A plastic service cap on a robot joint has to keep out dust and washing water, and be opened now and then for repairs. It meets the housing where a Ø136 tube is cut by a plane leaning 17.2°; the housing's wall is 3.5 mm thick and the cap's 2.5 mm, nearly flush outside, and rigid posts hold the two rims 1.35 mm apart, with all screws well inside the rim. Provide the seal for this gap, 1000 a year.

The posts fix the gap, so the seal must be soft enough to fill it without bending the cap. I choose closed-cell foam 2 mm thick. At 1.35 mm it is squeezed by 0.65 / 2 = 32%, which also takes up small errors in both rims.

The slanted cut turns a round tube into an oval. The gasket is therefore a flat elliptical ring, 141.8 × 135.4 mm outside. It is 3.1 mm wide, so it stays on the housing's 3.5 mm wall, and its edge lies 0.3 mm inside the outer surface at the narrow sides. Neither rim has a groove to hold so limp a ring, so the foam is EPDM sponge with an adhesive back, stuck on the housing's rim before the cap goes on.

No screw crosses the rim, so the ring needs no holes or ears. A steel-rule die cuts it from sheet in one stroke. That tool is cheap enough for 1000 a year, where a moulded rubber seal would need its own mould.

The part in CadQuery (millimetres):

```python
"""Large gasket."""

import math
import cadquery as cq

GASKET = 2
GASKET_WIDTH = 3

LARGE = dict(radius=68, slope=0.31)


def gasket_ovals(s):
    """Half axes of the outer and the inner edge."""
    outer = s["radius"] - 0.3
    long = outer * math.hypot(1, s["slope"])
    return (long, outer), (long - GASKET_WIDTH - 0.1, outer - GASKET_WIDTH - 0.1)


s = LARGE

outer, inner = gasket_ovals(s)
result = cq.Workplane("XY").ellipse(*outer).ellipse(*inner).extrude(GASKET)
```
